A small pinion goes on the motor shaft of a micro servo and must never slip. Datum: centre of its lower face, z up, in mm.

The shaft is 0.8 across and ends at z 1.8. From z 0 to 1.2 it has eight straight ridges, 0.04 high. The motor's nose lies below at z −0.2, and up to z 0.5 the pinion turns inside a 3.0 hole. The next gear up starts at z 2.6.

It drives a plain nylon wheel at 5.2:1: 47 teeth, module 0.2, shift −0.88, tip radius 4.72, centre 5.52 away, z 0.2 to 0.9. That wheel is lowered into mesh from above after the pinion is in place.

Speed reaches 18,000 rpm in both directions, and stall torque is 0.92 mN·m. Quantity: 200,000 a year.

Nine teeth give the ratio with the 47-tooth wheel. So few teeth would be undercut at the root, so I shift them outward by half a module.

Only 0.33 mm of material is left between the tooth roots and the bore. Plastic that thin would creep and lose its grip on the shaft, so the pinion is brass C360. Drawn pinion wire already has the teeth along its length. Each piece is faced, drilled and parted off in one holding, which keeps the bore true to the teeth at 18,000 rpm.

The bore is 0.79 mm. The shaft's ridges bite into it, with a lead-in at the bottom to start the press.

At 1.8 mm long the pinion ends flush with the shaft and covers the whole ridged length. The upper tips have a 0.1 mm chamfer, so the wheel slides into mesh without catching.

The model, in CadQuery:

```python
"""Motor pinion."""

from math import acos, cos, pi, radians, sin, tan
import cadquery as cq

PRESSURE_ANGLE, THINNING = 20, 0.05  # each tooth is thinned by so many modules for backlash
MOTOR_PINION = dict(module=0.2, count=9, shift=0.5, tip_r=1.18, root_r=0.73)
LEAD_IN = 0.15
SHAFT_TIGHT = 0.01
MOTOR_SHAFT_D = 0.8
PINION_L = 1.8
PINION_CHAMFER = 0.1


def turned(points):
    """A profile of (r, z) points, turned about an upright axis."""
    return cq.Workplane("XZ").polyline(points).close().revolve(360, (0, 0), (0, 1))


def polar(r, angle):
    return r * cos(angle), r * sin(angle)


def gear_plan(module, count, shift, tip_r, root_r):
    """Involute teeth whose roots are one arc, tangent to both flanks; the first tooth points to +x."""
    alpha, pitch = radians(PRESSURE_ANGLE), 2 * pi / count
    pitch_r = module * count / 2
    base_r, thickness = pitch_r * cos(alpha), module * (pi / 2 + 2 * shift * tan(alpha) - THINNING)

    def roll(r):
        return acos(min(base_r / r, 1))

    def half_angle(r):
        return thickness / (2 * pitch_r) + tan(alpha) - alpha - tan(roll(r)) + roll(r)

    def root_under(r):
        """How deep the arc reaches that leaves the flanks at radius r."""
        gap = pitch / 2 - half_angle(r)
        return r * (cos(roll(r)) - sin(gap)) / cos(gap + roll(r))

    foot_r = min((root_r + module * k / 500 for k in range(500)), key=lambda r: abs(root_under(r) - root_r))
    start_r = max(base_r, foot_r)
    radii = [start_r + (tip_r - start_r) * share for share in (0, 0.03, 0.1, 0.25, 0.5, 0.75, 1)]
    start = half_angle(start_r)
    plan = cq.Workplane("XY").moveTo(*polar(start_r, -start))
    for k in range(count):
        middle = k * pitch
        rising, falling = ([polar(r, middle + side * half_angle(r)) for r in radii] for side in (-1, 1))
        feet = polar(foot_r, middle + start), polar(foot_r, middle + pitch - start)
        plan = (
            plan.spline(rising[1:], includeCurrent=True)
            .threePointArc(polar(tip_r, middle), falling[-1])
            .spline(falling[-2::-1], includeCurrent=True)
        )
        if start_r > foot_r:
            plan = plan.lineTo(*feet[0])
        plan = plan.threePointArc(polar(root_r, middle + pitch / 2), feet[1])
        if start_r > foot_r:
            plan = plan.lineTo(*polar(start_r, middle + pitch - start))
    return plan.close()


tip, edge, bore = MOTOR_PINION["tip_r"], PINION_CHAMFER, MOTOR_SHAFT_D - SHAFT_TIGHT
shaft_hole = [
    (0, 0),
    (bore / 2 + LEAD_IN, 0),
    (bore / 2, LEAD_IN),
    (bore / 2, PINION_L),
    (0, PINION_L),
]
result = (
    gear_plan(**MOTOR_PINION)
    .extrude(PINION_L)
    # The first wheel slides into mesh from above
    .cut(turned([(tip - edge, PINION_L), (tip + edge, PINION_L), (tip + edge, PINION_L - 2 * edge)]))
    .cut(turned(shaft_hole))
)
```
